- Outer part of a prosthetic finger. There is no joint beyond it, so its pad must face what is held while the finger is only partly bent.
- Datum: its pivot, X along the straight finger, Z to the back; mm.
- Inner link: tongue 7.4 wide, R7, with shoulders 7.4 behind the pivot that stop this part at 0 and 78°.
- Post: barrel 5 × 15, heads 9.5 × 1.6, not to catch on the next finger, 19.5 away.
- Closing cord, 1 thick, arrives about 4 below the pivot; opening elastic, 2 thick, 4.8 above. Both end here in knots 4.5 across, to be reached for repair.
- Bought gel cap, closed at the end: about 25 deep, bore 13.1 at the rim and 10.8 at the end.
- At most 70 long from the pivot.
- Loads at the middle of the pad: 30 N sideways, 25 N backward.
- 90 a year.

With no further joint, the bend has to be built in. The pad turns down by 32°, starting 29 mm from the pivot, and the part reaches about 52 mm.

A fork takes the link's tongue with 0.4 mm on each side. It is 18 mm wide, which leaves 1.5 mm to the next finger, and its cheeks are 4.9 mm thick with rounded roots against the side load. The post's heads sit in seats 1.7 mm deep. The cheeks' rear ends meet the link's shoulders, straight and closed.

The pad tapers from 13.6 to 11.2 mm, 3 to 4 % over the cap's bore, so the cap grips by stretch alone. Both knots sit in pockets under the cap: pull it off and they can be retied. The closing cord enters over a 2.5 mm lip.

It is printed in ABS on its flat back, with support under the raised pad, and both cheeks are then drilled in line. The belly and the pad's core are hollow to save weight at the finger's end.

CAD program (FreeCAD, mm):

```python
"""Fingertip."""

import math

import FreeCAD as App
import Part
from FreeCAD import Vector

SHANK_L = 29
THUMB_SHANK_L = 19
MIDDLE_TRAVEL = 78
BORE_D = 5.3
HEAD_SEAT_D = 10
DIGIT_POST_L = 15
END_PLAY = 0.4  # a barrel is longer than its stack, so tightening cannot clamp a joint
SIDE_PLAY = 0.4
LEAD_IN = 0.4
CHANNEL_D = 2.2
ELASTIC_WAY_D = 2.4
KNOT_POCKET_D = 5
TENDON_Z, ELASTIC_Z = 3.5, 4.8  # the middles of the channels, under and over the pivots
GUIDE_X, LIP_R = 10, 2.5  # in a fingertip the tendon runs free for this far from the pivot, then over a round lip
HUB_GROOVE_W = 2
FINGER_W, FORK_W, FINGER_R, TONGUE_W = 16, 18, 7, 7.4
FORK_GAP, FORK_DEPTH, FORK_ROOT_R = TONGUE_W + 2 * SIDE_PLAY, 8.2, 1.5
STOP_FROM, HEEL_L = 2.5, 6.3  # how far from the pivot's level the faces of the stops begin, and where a heel's face ends
SHOULDER_X = 7.4
SHANK_ROWS = [(-0.45, FORK_W - 0.6, -10, 3.5, 2), (0.15, FORK_W, -8.5, 3.5, 2.5), (0.62, 15.6, -6.5, 4.5, 5)]  # (share of the shank, width, belly, radius above, radius below)
PAD_BEND, PAD_L, PAD_R, PAD_END_R, PAD_NOSE_R, PAD_HEEL_L, NECK_W = 32, 26.5, 6.8, 5.6, 5.3, 5, 14.6  # the pad tapers from PAD_R to PAD_END_R
ELASTIC_SLOT_END, BELLY_POCKET_W, BELLY_POCKET_TOP, GUIDE_L = 16, 10.6, 4.2, 3.5
BELLY_POCKET_END, PAD_CORE, PAD_CORE_Z, PAD_CORE_L = 3, (7.4, 3.6), -2.2, 18  # short of the bend; from there a core runs into the pad
ELASTIC_KNOT_S, TENDON_KNOT_S, KNOT_Z = 8, 17, 3.2  # along the pad, and above its axis
CAP_FROM = 1
EDGE_R = 1.5
XZ = App.Placement(Vector(), App.Rotation(Vector(1, 0, 0), 90))
YZ = App.Placement(Vector(), App.Rotation(Vector(1, 1, 1), 120))


def pos(x, y, z):
    return App.Placement(Vector(x, y, z), App.Rotation())


def rounded(*corners):
    """A closed outline in XY, from corners given counterclockwise as (x, y, radius)."""
    points = [Vector(x, y, 0) for x, y, r in corners]
    bends = []
    for i, (x, y, r) in enumerate(corners):
        point = points[i]
        back = (points[i - 1] - point).normalize()
        ahead = (points[(i + 1) % len(points)] - point).normalize()
        inward = (back + ahead).normalize()
        half = back.getAngle(ahead) / 2
        reach = r / math.tan(half)
        bends.append((point + back * reach, point + inward * (r / math.sin(half) - r), point + ahead * reach))
    edges = []
    for i, (start, middle, end) in enumerate(bends):
        last = bends[i - 1][2]
        if last.distanceToPoint(start) > 1e-6:
            edges.append(Part.LineSegment(last, start).toShape())
        if corners[i][2] > 0:
            edges.append(Part.Arc(start, middle, end).toShape())
    return Part.Wire(edges)


def slot(start, end, r):
    """A round-ended outline along X, between the centres of its ends."""
    return Part.Wire([
        Part.LineSegment(Vector(start, -r, 0), Vector(end, -r, 0)).toShape(),
        Part.Arc(Vector(end, -r, 0), Vector(end + r, 0, 0), Vector(end, r, 0)).toShape(),
        Part.LineSegment(Vector(end, r, 0), Vector(start, r, 0)).toShape(),
        Part.Arc(Vector(start, r, 0), Vector(start - r, 0, 0), Vector(start, -r, 0)).toShape(),
    ])


def prism(outline, low, high):
    """An outline in XY, extruded from one height to another."""
    face = Part.Face(outline)
    face.translate(Vector(0, 0, low))
    return face.extrude(Vector(0, 0, high - low))


def pad_place(shank_l):
    return App.Placement(Vector(shank_l, 0, 0), App.Rotation(Vector(0, 1, 0), PAD_BEND))


def stop_profile(length, shoulder, corner):
    """A round-ended bar with a square shoulder behind and above its pivot: the stop of an open joint."""
    return [
        rounded((0, 0, 0), (0, FINGER_R, 0), (-shoulder, FINGER_R, corner), (-shoulder, STOP_FROM, 0), (-FINGER_R + 0.2, 0, 0)),
        slot(0, length, FINGER_R),
    ]


def pivot_bore(post_l, d=BORE_D):
    """The bore along Y for a binding post, with a seat for each head and a lead-in under it."""
    seat = (post_l - END_PLAY) / 2
    half = [(d / 2, seat - LEAD_IN), (d / 2 + LEAD_IN, seat), (HEAD_SEAT_D / 2, seat), (HEAD_SEAT_D / 2, seat + 6), (0, seat + 6)]
    points = [Vector(r, -y, 0) for r, y in half[::-1]] + [Vector(r, y, 0) for r, y in half]
    return Part.Face(Part.makePolygon(points + points[:1])).revolve(Vector(0, 0, 0), Vector(0, -1, 0), 360)


def tip_cords(shank_l):
    """Where the elastic and the tendon enter a fingertip, and where each is knotted."""
    mouths = (Vector(ELASTIC_SLOT_END - 3, 0, ELASTIC_Z), Vector(GUIDE_X + LIP_R / 2, 0, -TENDON_Z - 0.1))
    return [(mouth, pad_place(shank_l).multVec(Vector(s, 0, KNOT_Z))) for mouth, s in zip(mouths, (ELASTIC_KNOT_S, TENDON_KNOT_S))]


shank_l = SHANK_L
travel = MIDDLE_TRAVEL
bore_d = BORE_D

pad, bore = pad_place(shank_l), pivot_bore(DIGIT_POST_L, bore_d)
straight = stop_profile(2 * shank_l, SHOULDER_X, EDGE_R)
turn = App.Rotation(Vector(0, 0, 1), travel)
heel = [turn.multVec(Vector(x, y, 0)) for x, y in ((0.2 - FINGER_R, 0), (-SHOULDER_X, -STOP_FROM), (-SHOULDER_X, -HEEL_L))]
# closed, the heel of each cheek bears on the link's shoulder
heel_outline = Part.makePolygon([Vector(0, 0, 0), *heel, Vector(GUIDE_X + GUIDE_L + 1, 0.1 - FINGER_R, 0), Vector(0, 0, 0)])
bars = [prism(outline, -FINGER_W, FINGER_W) for outline in straight + [heel_outline]]
profile = bars[0].multiFuse(bars[1:]).removeSplitter().transformed(XZ.toMatrix())

core_w, core_h = PAD_CORE
core_l = PAD_HEEL_L + 1 + PAD_CORE_L
core = prism(slot(-(core_w - core_h) / 2, (core_w - core_h) / 2, core_h / 2), 0, core_l)
core = core.makeFillet(EDGE_R, [e for e in core.Edges if e.CenterOfMass.z > core_l - 0.01])

# shank
crown = FINGER_R + 0.8
stations = [(pos(share * shank_l, 0, 0), width, belly, crown, above, below) for share, width, belly, above, below in SHANK_ROWS]
stations.append((pad * pos(CAP_FROM - 0.2, 0, 0), NECK_W, -NECK_W / 2, NECK_W / 2, PAD_R - 0.3, PAD_R))
sections = []
for place, width, belly, back, above, below in stations:
    section = rounded((-width / 2, belly, below), (width / 2, belly, below), (width / 2, back, above), (-width / 2, back, above))
    sections.append(section.transformed((place * YZ).toMatrix()))
piece = Part.makeLoft(sections, True, False, False, 8)
piece = piece.common(profile)  # flat back, round heel

# pad
outline = rounded((-PAD_HEEL_L, 0, 0), (PAD_L, 0, 0), (PAD_L, PAD_END_R, PAD_NOSE_R), (0, PAD_R, 0), (-PAD_HEEL_L, PAD_R / 2, 0))
pad_body = Part.Face(outline).revolve(Vector(0, 0, 0), Vector(1, 0, 0), 360)
piece = piece.fuse(pad_body.transformed(pad.toMatrix())).removeSplitter()

# fork, rounded at the cheeks' roots
fork = rounded(
    (-FINGER_W, -FORK_GAP / 2, 0),
    (FORK_DEPTH, -FORK_GAP / 2, FORK_ROOT_R),
    (FORK_DEPTH, FORK_GAP / 2, FORK_ROOT_R),
    (-FINGER_W, FORK_GAP / 2, 0),
)
piece = piece.cut(prism(fork, -FINGER_W, FINGER_W))

# the tendon's mouth, over a round lip
mouth_top, lip_top = CHANNEL_D / 2 - TENDON_Z, -TENDON_Z - CHANNEL_D / 2
mouth = rounded(
    (0, mouth_top - FINGER_W / 2, 0),
    (GUIDE_X, mouth_top - FINGER_W / 2, 0),
    (GUIDE_X, lip_top, LIP_R),
    (GUIDE_X + LIP_R, lip_top, 0),
    (GUIDE_X + LIP_R, mouth_top, 0),
    (0, mouth_top, 0),
)
piece = piece.cut(prism(mouth, -HUB_GROOVE_W / 2, HUB_GROOVE_W / 2).transformed(XZ.toMatrix()))

if shank_l > THUMB_SHANK_L:
    # the belly is open beyond the tendon's guide
    x1, x2, y = GUIDE_X + GUIDE_L, shank_l - BELLY_POCKET_END, BELLY_POCKET_W / 2
    pocket = rounded((x1, -y, 2.5), (x2, -y, 2.5), (x2, y, 2.5), (x1, y, 2.5))
    piece = piece.cut(prism(pocket, BELLY_POCKET_TOP - FINGER_W, BELLY_POCKET_TOP))
    piece = piece.cut(core.transformed((pad * pos(-PAD_HEEL_L - 1, 0, PAD_CORE_Z) * YZ).toMatrix()))

# slot for the elastic
slot_r = (ELASTIC_WAY_D + 0.2) / 2
slot_z = ELASTIC_Z - ELASTIC_WAY_D / 2 - 0.2
piece = piece.cut(prism(slot(slot_r - ELASTIC_SLOT_END, ELASTIC_SLOT_END - slot_r, slot_r), slot_z, slot_z + FINGER_R))

# a channel and a knot pocket for each cord
for (start, knot), d in zip(tip_cords(shank_l), (ELASTIC_WAY_D, CHANNEL_D)):
    piece = piece.cut(Part.makeCylinder(d / 2, (knot - start).Length, start, knot - start))
for s in (ELASTIC_KNOT_S, TENDON_KNOT_S):
    knot_pocket = Part.makeCylinder(KNOT_POCKET_D / 2, PAD_R, Vector(s, 0, KNOT_Z - KNOT_POCKET_D / 2))
    piece = piece.cut(knot_pocket.transformed(pad.toMatrix()))
piece = piece.cut(bore)

result = piece.removeSplitter()
Part.show(result)
```
